A camera head rolls endlessly round this fixed hollow shaft, which plugs into a sewer crawler's nose; 60 are needed a year. From the nose's mouth, the socket behind is 26 mm wide for 7 mm, then 22.1 mm with a keyway down to 26 mm, and must seal with a 23 x 2 O-ring round a keyed 18 x 14 mm contact insert; a clamping ring with a 28.4 mm bore slides on from the front and presses on anything up to 34 mm wide between 0 and 5 mm. Ahead follow a two-lipped seal for a 28 mm shaft at 12 to 19 mm, a 25 x 10 mm bearing from 20.5, a 25 mm clutch gear from 30.5 to 39.5, its M24 x 1 nut from 40.6 to 45.1, and a slip ring capsule 12.5 mm wide and 20 mm long with three M2 screws on an 18 mm circle, whose wires need slack behind it. The clutch twists the shaft with 1.0 N m and the head's weight bends it with 2.9 N m, in grit and water.

Grit under the seal's lips would score a soft shaft, so the spindle is 420 stainless, turned, hardened and ground on the 28 mm track. A run-out groove frees the grinding wheel, and a 1.5 mm cone leads the lips on.

Diameters step down toward the front, 28, 25 and 24 mm, so ring, seal, bearing, gear and nut all slide on from that end. The 34 x 5 mm flange is the stop and takes the clamping.

Behind it, a 26 mm land carries the O-ring. The tip is milled to a keyed 22 mm guide, which takes the 1.0 N m: about 85 N at the key.

The bore is 12.75 mm for the capsule and opens to a 16 mm chamber, where the wires' slack coils. Strength doesn't set these sizes: even on the 25 mm journal over the chamber, 2.9 N m gives about 2.3 MPa.

The model, in build123d:

```python
"""Spindle."""

from build123d import *

SLIP = 0.04
JOURNAL = 0.005
LEAD = 0.4  # lead-in of bores and seats
PITCH = {1.6: 0.35, 2: 0.4, 2.5: 0.45, 3: 0.5, 4: 0.7, 5: 0.8, 6: 1, 8: 1.25}
GLAND_W = 2.65  # groove for a 2 mm O-ring on a spigot
B3805 = (25, 37, 10)
RUN_OUT = 1.5, 0.4  # for the grinding wheel at a seal's track: its width, and how much smaller it is
PLUG_D, PLUG_L, PLUG_GROOVE_D = 26, 21, 23  # 26 H8/f7 with an O-ring 23 x 2
PLUG_LAND = 6
PLUG_GROOVE = 1.5
GUIDE_D = 22
GUIDE_KEY = (3.1, 12.8)
GUIDE_BLEND = 2.7
GUIDE_TIP = 0.5
FLANGE_D, FLANGE_T, SHANK_D = 34, 5, 28
INSERT_D = 18
INSERT_KEY = (4.1, 10.2)
PLUG_FLOOR = 1
NECK_X = -125  # end of the nose's threaded stub
CAP_X = -137
ROLL_SEAT = 8.5
ROLL_FACE = 5
ROLL_BOSS = 4
PLATE_ROOM_Z = 34
NUT_THREAD = 24
WAVE_T = 1.1
CAPSULE_D = 12.5
CAPSULE_L = 20
CAPSULE_SCREW_R = 9
CHAMBER_D = 16  # in the spindle, for its lead's slack and plug
ROLL_BEARING_X = CAP_X - ROLL_SEAT
ROLL_GEAR_X = ROLL_BEARING_X - B3805[2]
NUT_X = ROLL_GEAR_X - ROLL_BOSS - ROLL_FACE - WAVE_T
ROLL_PLATE_X = CAP_X - PLATE_ROOM_Z
SPINDLE_END = ROLL_PLATE_X - 0.5


def on(base, places):
    return [base * place for place in places]


def circle_of(radius, count, start=0, z=0):
    return [Rot(0, 0, start + 360 * k / count) * Pos(radius, 0, z) for k in range(count)]


CAPSULE_SCREWS = circle_of(CAPSULE_SCREW_R, 3, 60)
CAPSULE_TAP = (2, 5, 0)


def outline(*corners):
    """A closed sketch through corners (a, b), or (a, b, chamfer)."""
    points = []
    for before, here, after in zip(corners[-1:] + corners[:-1], corners, corners[1:] + corners[:1]):
        spot = Vector(*here[:2])
        if len(here) > 2:
            points += [spot + (Vector(*other[:2]) - spot).normalized() * here[2] for other in (before, after)]
        else:
            points.append(spot)
    with BuildSketch() as sketch:
        Polygon(*points, align=None)
    face = sketch.sketch.face()
    return face if face.normal_at().Z > 0 else -face


def section(*corners):
    """The half section of a round piece about Z, through corners (diameter, z) or (diameter, z, chamfer)."""
    return Plane.XZ * outline(*((d / 2, *rest) for d, *rest in corners))


def groove(d, root, z, width):
    """Corners of a groove from z on, the way that the width's sign says."""
    return (d, z), (root, z), (root, z + width), (d, z + width)


def cut_round(places, *corners):
    tool = Solid.revolve(section((0, corners[0][1]), *corners, *([(0, corners[-1][1])] if corners[-1][0] else [])), 360, Axis.Z)
    add([place * tool for place in places], mode=Mode.SUBTRACT)


def tapped(places, m, depth, below=0):
    """A blind thread that starts so far below the screw's head; the drill goes 2.5 pitches on."""
    core, end = m - PITCH[m], -below - depth
    floor = end - 2.5 * PITCH[m]
    cut_round(places, (m, -below), (m, end), (core, end), (core, floor), (0, floor - 0.3 * core))


def keyed(d, key, grow=0, blend=0):
    """A round with a round key toward -y."""
    radius, reach = key
    with BuildSketch() as sketch:
        Circle(d / 2 + grow)
        with Locations((0, radius - reach)):
            Circle(radius + grow)
        if blend:
            split(bisect_by=Plane.YZ)
            fillet([v for v in sketch.vertices() if v.X > 1 and v.Y < -1], blend - grow)
            mirror(about=Plane.YZ)
    return sketch.sketch.face()


def pocket(face, place, depth):
    """Sinks a sketch into the face that looks along the place's z."""
    extrude(place * face, depth, dir=-Plane(place).z_dir, mode=Mode.SUBTRACT)


def guide(grow=0):
    return keyed(GUIDE_D, GUIDE_KEY, grow, GUIDE_BLEND)


def plug_corners(bore, stock=0):
    """A plug that points to -z, as turned, from the floor of its insert's seat round to its flange."""
    d = PLUG_D - SLIP + 2 * stock
    return ((bore, -PLUG_FLOOR), (INSERT_D, -PLUG_FLOOR), (INSERT_D, -PLUG_L, 0.3), (d, -PLUG_L), *groove(d, PLUG_GROOVE_D, -PLUG_GROOVE - GLAND_W, GLAND_W), (d, 0),
            (FLANGE_D, 0, 0.3), (FLANGE_D, FLANGE_T, 0.3))


def plug_keys():
    """Mills the plug's tip down to its keyed guide, and notches the seat of its insert."""
    with BuildPart(mode=Mode.PRIVATE) as tip:
        extrude(Pos(0, 0, -PLUG_L) * guide(), PLUG_L - PLUG_LAND)
        chamfer(tip.edges().group_by(Axis.Z)[0], GUIDE_TIP)
    add(Solid.make_cylinder(PLUG_D, PLUG_L - PLUG_LAND, Plane.XY.offset(-PLUG_L)) - tip.part, mode=Mode.SUBTRACT)
    pocket(keyed(INSERT_D, INSERT_KEY), Pos(0, 0, -PLUG_FLOOR), PLUG_L)


SPINDLE_L, SPINDLE_NECK, SPINDLE_BORE = NECK_X - SPINDLE_END, NECK_X - NUT_X - WAVE_T - 2.5, CAPSULE_D + 0.25
SPINDLE_SHOULDER, SPINDLE_CONE, CHAMBER_END = NECK_X - ROLL_BEARING_X, 1.5, SPINDLE_L - CAPSULE_L


def spindle_section(stock=0):
    """The seal's track is hardened, and ground together with the plug's land; a cone leads the lips onto it."""
    shoulder, clutch, end = SPINDLE_SHOULDER, SPINDLE_NECK, SPINDLE_L
    journal, bore, track_d = B3805[0] + JOURNAL, SPINDLE_BORE, SHANK_D + 2 * stock
    return section((bore, CHAMBER_END + 1), (CHAMBER_D, CHAMBER_END), *plug_corners(CHAMBER_D, stock), *groove(track_d, SHANK_D - RUN_OUT[1], FLANGE_T, RUN_OUT[0])[1:], (track_d, shoulder - SPINDLE_CONE * (1 + 2 * stock)), (SHANK_D - 1, shoulder),
                   (journal, shoulder), (journal, clutch, LEAD), (NUT_THREAD - 1.6, clutch), (NUT_THREAD - 1.6, clutch + 2), (NUT_THREAD, clutch + 2), (NUT_THREAD, end, 0.7), (bore, end, 0.3))


with BuildPart() as spindle:
    revolve(spindle_section())
    plug_keys()
    tapped(on(Pos(0, 0, SPINDLE_L), CAPSULE_SCREWS), *CAPSULE_TAP)

result = spindle.part
```
